Between the moulded front insulator of a 480 V busbar stack and the earthed steel clamp that presses on it, we need a layer that closes the insulator's bolt openings against 2,000 V for a minute. Seven M8 bolts pass through at 203.2 mm pitch; from the middle one, the insulator's flat face runs 702.6 mm down and 687.4 mm up and is 108 mm wide, and its openings are 16 mm wide and up to 18 mm long, round insulating sleeves of 15.9 mm outside and 8.4 mm bore that end 0.8 mm below the face. The clamp bears on a strip 36 mm wide, with up to 30 kN per metre in a short circuit, in air at about 68 °C; there is room for 67 mm to each side, 715 mm down and 688 mm up, and the yearly need is 2,000.

Each sleeve stops 0.8 mm short of the insulator's face and sits loosely in its opening. With the clamp directly on top, that gap would lead from the bars' joints straight to earthed steel. A sheet with 9 mm holes covers the opening and 3.4 mm of the sleeve's end all round; what is left is the way across that end to the bolt, which the voltage test must prove.

Polyester film 0.5 mm thick is enough. The test puts 2,000 / 0.5 = 4 kV/mm across it, far below what such film withstands. In a short circuit the clamp presses with 30 N/mm over 36 mm, about 0.8 MPa, which does not crush it.

The film takes the insulator's own outline, 108 × 1,390 mm. At that length it is too long for a steel-rule die, so it is cut flat on the laser table. The clamp and its bolts hold it, and it needs no fixing of its own.

The part in OpenSCAD (millimetres):

```openscad
// Front sheet. It lies on the insulator's face at z = 0, and +y is up; the middle bolt is at y = -57.4.

$fn = 96;

BAR_PITCH = 31.75;
FIN_W = 108;
INSULATOR_YS = [-760, 630];
STACK_BOLT_YS = [for (i = [0 : 6]) -667 + i * 203.2];
FRONT_SHEET_T = 0.5;
hole = 9;  // for an M8 bolt

difference() {
    translate([-FIN_W / 2, INSULATOR_YS[0], 0])
        cube([FIN_W, INSULATOR_YS[1] - INSULATOR_YS[0], FRONT_SHEET_T]);

    for (y = STACK_BOLT_YS)
        translate([0, y, -BAR_PITCH])
            cylinder(d = hole, h = 2 * BAR_PITCH);
}
```
